A hollow iron robot arm is open at its elbow, where the fitter reaches in to screws and cables. Shut this opening, and let two lines out of it.

Measured from the elbow's axis: the mouth is 216 mm across, the flat face round it ends at 256 mm, and six M6 threads lie on a 234 mm circle, one of them at 0°. A cable bundle leaves on the axis through a split rubber grommet with a 56 mm seat and a 64 mm lip. A hose leaves 76 mm from the axis at 210°. Its split fitting has a 42 mm spigot and a 76 mm flange with two M5 screws on a 62 mm circle; they reach 4 mm past the flange. The hose tugs with some 100 N. 1,500 a year.

This is a lid with light loads, so a flat disc of 3 mm mild steel does, cut by laser with all its holes in one go.

It is 252 mm across. That overlaps the mouth by 18 mm all round and stays 2 mm inside the edge of the flat face, so no rim stands over. Six 6.6 mm holes take the M6 screws.

The middle hole is 56 mm, for the grommet. The hose's hole is 44 mm, which gives the spigot 1 mm all round. At 210° the fitting lies midway between the screws at 180° and 240°, and its flange clears the grommet's lip by 6 mm.

The fitting's two M5 threads are tapped straight into the sheet. They have nearly four turns, enough for 100 N, and save loose nuts inside the arm.

CAD program (CadQuery, mm):

```python
"""Elbow cover."""

import math
import cadquery as cq

CLEAR = {3: 3.4, 4: 4.5, 5: 5.5, 6: 6.6, 8: 9, 10: 11, 12: 13.5, 16: 17.5, 20: 22, 24: 26}


def polar(r, angle, about=(0, 0)):
    return (about[0] + r * math.cos(math.radians(angle)), about[1] + r * math.sin(math.radians(angle)))


def ring(d, count, start=0, about=(0, 0)):
    return [polar(d / 2, start + 360 * k / count, about) for k in range(count)]


SHEET = 3.04
ELBOW_LID, ELBOW_LID_SPOTS = 252, ring(234, 6)
ELBOW_HOSE, HOSE_SPIGOT = polar(76, 210), 44
HOSE_SPOTS = ring(62, 2, 120, ELBOW_HOSE)
HOSE_THREAD = 5
ELBOW_GROMMET = 56

result = (
    cq.Workplane("XY")
    .circle(ELBOW_LID / 2)
    .circle(ELBOW_GROMMET / 2)
    .pushPoints(ELBOW_LID_SPOTS)
    .circle(CLEAR[6] / 2)
    .pushPoints([ELBOW_HOSE])
    .circle(HOSE_SPIGOT / 2)
    .pushPoints(HOSE_SPOTS)
    .circle(HOSE_THREAD / 2)
    .extrude(SHEET)
)
```
